This frame stands across the pod of a survey aircraft where its two lengths join, just ahead of the wing. It keeps the section in shape and carries the front of a sliding payload tray. Heights are from the floor, widths from the centre line.

- The pod here is 200 wide, from z 137 to z 287, widest at z 184; wall and lap take 2.8 mm.
- The wing's underside needs everything above z 270 free.
- The tray is 134 wide, its underside at z 179; loads up to 130 wide and 70 high slide through on it. It may press down with 70 N.
- The hatch's two 5 mm pegs enter at x ±76, z 232, sloping 35°.
- The pod's inner rim, 5 wide, passes at z 208.
- Lead grommets for 13 mm holes in a 3 mm panel: x ±76, z 163.
- Altimeter: two M3 screws at x ±10, z 156.
- Payload socket, 16 high and 8 wide: x -82, z 192.
- Cooling air must pass low down. So must four power leads, two of 3.5 mm and two of 2 mm, on the right side between x -25 and x -52, at z 157.

One per aircraft, 100 a year.

Everything this frame does lies in one plane, so it is a flat sheet: 3 mm birch plywood, laser-cut. That suits the grommets, bonds well with epoxy and needs no tooling.

- The outline keeps 3.0 mm inside the pod's skin, which leaves 0.2 mm to the lap for glue.
- The payload opening is 138 x 77 mm and starts at z 179, so the tray rests on its lower edge as on a sill. Above it a bridge 13 mm deep closes the ring, up to z 269.
- Two air slots, 40 x 16 mm, lie under the sill and leave 14 mm of wood over them for the 70 N. The right one also passes the power leads.
- The peg openings are 5.6 mm wide but 8.8 mm high, because a peg sloping at 35° needs more height than width to get through 3 mm of wood.
- Notches at z 208 let the pod's rim pass.

CAD program (CadQuery, mm):

```python
"""Wing bulkhead, drawn flat: x points to the aircraft's left, y is the height from the floor (the brief's z), and the sheet runs forward from its rear face at z = 0."""

import math
import cadquery as cq

SIDES = (1, -1)  # left, right
PLAY = 0.2
FIT = 0.3  # of a sintered or laser-cut hole over what is bonded or slides in it
PLY = 3
POD_LENGTH, POD_WALL, POD_SPLIT = 740, 1.3, 437
POD_ROWS = [  # y, half width, belly, back, height of the widest line, fullness above and below it
    (0, 0.5, 173.5, 174.5, 174, 2, 2),
    (3, 5, 171, 178, 174, 2, 2),
    (20, 22, 165, 191, 174, 2, 2.1),
    (50, 45, 158, 210, 175, 2.1, 2.3),
    (85, 65, 152, 228, 177, 2.2, 2.5),
    (120, 79, 147, 242, 179, 2.25, 2.55),
    (170, 92, 141, 258, 181, 2.25, 2.6),
    (230, 99, 138, 272, 182, 2.3, 2.7),
    (300, 100, 137, 283, 184, 2.4, 2.8),
    (370, 100, 137, 287, 184, 2.6, 2.8),
    (440, 100, 137, 287, 184, 2.6, 2.8),
    (510, 93, 143, 284, 193, 2.6, 2.8),
    (580, 79, 156, 279, 204, 2.6, 2.8),
    (655, 58, 182, 276, 224, 2.8, 2.8),
    (715, 39, 210, 286, 246, 3.1, 3.1),
    (POD_LENGTH, 31, 222, 286, 254, 3.2, 3.2),
]
SEAM_Y = 85
SEAM_Z = 227.5
SEAM_SLOPE = 3.2
RIM_HEIGHT = 2.5
RIM_WIDTH = 5
DECK = 1.6
HATCH_PEG_X = 76
HATCH_PEG_Z = 232
LEAD_WAY = (76, 163)
GROMMET = (10, 13, 16, 1.5)
WING_Z = 275
PEG = 5
WING_PLUG = (10, 16, 8)
TRAY_ROOM = (138, 77)
PAYLOAD_Z = 179
PAYLOAD_SOCKET = (-82, 192)
ALTIMETER, ALTIMETER_Z, ALTIMETER_SCREWS = (30, 20, 30), 141, 20


def tan(degrees):
    return math.tan(math.radians(degrees))


def cos(degrees):
    return math.cos(math.radians(degrees))


def sin(degrees):
    return math.sin(math.radians(degrees))


def both(points):
    """The points and their mirror images in x."""
    return [(side * p[0], *p[1:]) for side in SIDES for p in points]


def pod_row(y):
    """The pod's sizes at y, on curves through the rows that never overshoot them."""
    k = max(i for i, row in enumerate(POD_ROWS[:-1]) if row[0] <= y or i == 0)
    rate = lambda i, c: (POD_ROWS[i + 1][c] - POD_ROWS[i][c]) / (POD_ROWS[i + 1][0] - POD_ROWS[i][0])

    def slope(i, c):
        p, q = rate(max(i - 1, 0), c), rate(min(i, len(POD_ROWS) - 2), c)
        return 2 * p * q / (p + q) if p * q > 0 else 0

    a, b = POD_ROWS[k], POD_ROWS[k + 1]
    h = b[0] - a[0]
    t = (y - a[0]) / h
    return [(1 + 2 * t) * (1 - t) ** 2 * a[c] + t * (1 - t) ** 2 * h * slope(k, c) + t * t * (3 - 2 * t) * b[c] + t * t * (t - 1) * h * slope(k + 1, c) for c in range(1, 7)]


def pod_sizes(y, inset=0):
    row, before, after = pod_row(y), pod_row(y - 0.5), pod_row(y + 0.5)
    width, belly, back = (row[c] + way * inset * math.hypot(1, after[c] - before[c]) for c, way in enumerate((-1, 1, -1)))
    return width, belly, back, *row[3:]


def pod_points(y, inset=0, count=32):
    """Points (x, z) round the pod at y, from the middle of the back."""
    width, belly, back, mid, above, below = pod_sizes(y, inset)
    points = []
    for k in range(count):
        across, up = sin(360 * k / count), cos(360 * k / count)
        power, height = (above, back - mid) if up > 0 else (below, mid - belly)
        reach = (abs(across) ** power + abs(up) ** power) ** (-1 / power)
        points.append((width * reach * across, mid + height * reach * up))
    return points


def pod_half_width(y, z, inset=0):
    width, belly, back, mid, above, below = pod_sizes(y, inset)
    power, height = (above, back - mid) if z > mid else (below, mid - belly)
    return width * max(1 - abs((z - mid) / height) ** power, 0) ** (1 / power)


def seam_z(y):
    return SEAM_Z - (y - SEAM_Y) * tan(SEAM_SLOPE)


def pod_outline(y, inset):
    points = pod_points(y, inset, 48)
    outline = cq.Workplane("XY").moveTo(*points[0])
    for k in range(0, 48, 2):
        outline = outline.threePointArc(points[k + 1], points[(k + 2) % 48])
    return outline.close()


def rounded_blocks(points, width, height, radius):
    return cq.Workplane("XY").pushPoints(points).rect(width, height).extrude(PLY).edges("|Z").fillet(radius)


seam = seam_z(POD_SPLIT)

bulkhead = (
    pod_outline(POD_SPLIT, 2 * (POD_WALL + PLAY))
    .extrude(PLY)
    .pushPoints([(0, WING_Z - 6 + 100 / 2)])
    .rect(240, 100)
    .cutBlind(PLY)
    # the payload tray lies on the sill, and its load passes
    .cut(rounded_blocks([(0, PAYLOAD_Z + TRAY_ROOM[1] / 2)], *TRAY_ROOM, 2))
    # cooling air, and on the right the power leads
    .pushPoints(both([(40, 157)]))
    .slot2D(40, 16)
    .cutBlind(PLY)
    .pushPoints(both([LEAD_WAY]))
    .circle(GROMMET[1] / 2)
    .cutBlind(PLY)
    # the pod's rim passes
    .pushPoints(both([(pod_half_width(POD_SPLIT, seam), seam + 0.5)]))
    .rect(2 * (RIM_WIDTH + 3), RIM_HEIGHT + DECK + 1.5)
    .cutBlind(PLY)
    .cut(rounded_blocks(both([(HATCH_PEG_X, HATCH_PEG_Z)]), PEG + 2 * FIT, 8.8, 2))
    .pushPoints(both([(ALTIMETER_SCREWS / 2, ALTIMETER_Z + ALTIMETER[2] / 2)]))
    .circle(1.7)
    .cutBlind(PLY)
    .pushPoints([PAYLOAD_SOCKET])
    .rect(WING_PLUG[2] + FIT, WING_PLUG[1] + FIT)
    .cutBlind(PLY)
)

result = bulkhead
```
